- Sliding catch and finger button of a sprung toy lid.
- Datum: the lower corner of the fixed edge that it catches under; rearward and up are positive.
- A fixed wall closes the space under that edge at -1.9 mm, in front of the catch.
- It slides in the lid between guides at +0.1 and a cover floor at -2.9 mm. The side walls are 10 mm apart back to 21.2 mm; behind that is a spring channel 3.4 mm wide.
- A window in the lid's skin, 7 mm wide, runs from 7.7 to 19.2 mm. The skin over it lies 6.4 mm up in front and 4.4 mm up at the rear, and is arched across.
- Compression spring: 3 mm in diameter, from 20.7 to 28.2 mm when latched, 0.3 to 0.6 N.
- A fingertip pulls it back 2.5 mm; shutting the lid must push it back by itself.
- The lid pulls up on it with about 0.5 N.
- 50,000 a year.

Bolt and button are one ABS moulding, which drops into the lid from inside before its cover goes on.

The bolt is a plate 9.6 mm wide and 2.8 mm thick, with 0.2 mm of play at each side and in height. It reaches 1.7 mm under the fixed edge, and the 2.5 mm travel clears it by 0.8 mm. The nose slopes at 45 degrees underneath, so shutting the lid cams it back. A tail 2.8 mm wide enters the spring channel and pushes on the spring.

The button is 6.6 mm wide and about 9 mm long. The ends of the window stop it, so no other stop is needed. Its top follows the lid's arch 1.2 mm above the skin, and two cross ribs give the fingertip something to pull on.

A pocket from below leaves 1.6 mm side walls, which keeps the button's sides from sinking as it cools. Its roof slopes with the top, 1.6 mm under it: a flat roof would leave the top 2 to 3 mm thick, and that could sink where it shows.

The model, in build123d:

```python
"""Latch bolt. +y is rearward, +z is up and x = 0 is the middle; the datum, the fixed edge's lower corner, lies at y = 61.8, z = 97.85."""

import math
from functools import cache
from build123d import *

THIN = 1.6
DRAFT = 1
SPINE = [(-90, 90.3, 29), (-70, 98.5, 32.5), (-50, 103.4, 35.5), (-30, 106.3, 37), (-10, 107.7, 37), (10, 108.2, 34.5), (30, 107.8, 30.5), (50, 106.6, 27),
         (70, 104.2, 23), (90, 100.3, 19), (110, 95.2, 15), (130, 89.2, 11), (150, 82.3, 7)]  # y, height of the crown, and radius of the round body that the lid's skin is part of
BOLT_Y = (60.1, 82.5)
BOLT_Z = (95, 97.8)
BOLT_W = 9.6
BUTTON_Y = (69.5, 78.5)
BUTTON_W = 6.6
BUTTON_PROUD, GRIP_Y, GRIP_Z = 1.2, (74, 77.4), 105.2  # two low ribs give the fingertip a hold


def corner_points(corners, inset):
    """For each corner (x, y, radius) of an anticlockwise outline, moved in by inset: where its arc starts, its middle and its end."""
    points = [Vector(x, y) for x, y, _ in corners]
    for k, (*_, radius) in enumerate(corners):
        come, go = (points[k] - points[k - 1]).normalized(), (points[(k + 1) % len(points)] - points[k]).normalized()
        turn = math.atan2(come.cross(go).Z, come.dot(go))
        inward = Vector(0, 0, 1).cross(come + go).normalized()
        tip = points[k] + inward * inset / math.cos(turn / 2)
        radius = max(radius - math.copysign(1, turn) * inset, 0.3) if radius else 0
        leg = radius * abs(math.tan(turn / 2))
        if abs(turn) > 1e-6:
            yield tip - come * leg, tip + inward * math.copysign(radius / math.cos(turn / 2) - radius, turn), tip + go * leg


def outline(corners, inset=0.0):
    """A face on XY through corners (x, y) or (x, y, radius), moved in by inset."""
    corners = [(*c, 0)[:3] for c in corners]
    if sum(a[0] * b[1] - a[1] * b[0] for a, b in zip(corners, corners[1:] + corners[:1])) < 0:
        corners = corners[::-1]
    arcs, edges = list(corner_points(corners, inset)), []
    for (start, middle, end), following in zip(arcs, arcs[1:] + arcs[:1]):
        if (end - start).length > 1e-6:
            edges.append(Edge.make_three_point_arc(start, middle, end))
        edges.append(Edge.make_line(end, following[0]))
    return Face(Wire(edges))


def oblong(x0, x1, y0, y1, radius=0.0):
    return [(x0, y0, radius), (x1, y0, radius), (x1, y1, radius), (x0, y1, radius)]


def prism(corners, z0, z1, draft=DRAFT, inset=0.0):
    """The outline at z0, moved in by inset and drawn to z1 with that draft."""
    base = Pos(0, 0, z0) * outline(corners, inset)
    if not draft:
        return Solid.extrude(base, (0, 0, z1 - z0))
    end = Pos(0, 0, z1) * outline(corners, inset + abs(z1 - z0) * math.tan(math.radians(draft)))
    return Solid.make_loft([base.outer_wire(), end.outer_wire()], ruled=True)


def block(x0, x1, y0, y1, z0, z1, draft=0.0, radius=0.0):
    return prism(oblong(x0, x1, y0, y1, radius), z0, z1, draft)


@cache
def spine(wall=0.0):
    """The long round body that the lid's skin is part of, wall under its surface."""
    return Solid.make_loft([Wire.make_circle(radius - wall, Plane((0, y, crown - radius), x_dir=(0, 0, -1), z_dir=(0, 1, 0))) for y, crown, radius in SPINE])


(y0, y1), (z0, z1) = BOLT_Y, BOLT_Z
with BuildPart() as bolt:
    with BuildSketch(Plane.YZ):
        add(outline([(y0, z1), (y0, z1 - 0.5), (y0 + 2.3, z0), (y1 - 3, z0), (y1 - 3, z1)]))
    extrude(amount=BOLT_W / 2, both=True)
    add(block(-1.4, 1.4, y1 - 4, y1, z0, z1))
    add(block(-BUTTON_W / 2, BUTTON_W / 2, BUTTON_Y[0] - 0.03, BUTTON_Y[1] + 0.03, z1, 110, 0.5, 1) & spine(-BUTTON_PROUD))
    add([block(0.6 - BUTTON_W / 2, BUTTON_W / 2 - 0.6, y - 0.65, y + 0.65, GRIP_Z - 2, GRIP_Z, 3, 0.5) for y in GRIP_Y])
    add(block(-1.7, 1.7, BUTTON_Y[0] + THIN, BUTTON_Y[1] - THIN, z0, 110, 1, 0.6) & spine(THIN - BUTTON_PROUD), mode=Mode.SUBTRACT)  # the pocket's roof follows the button's top

result = bolt.part
```
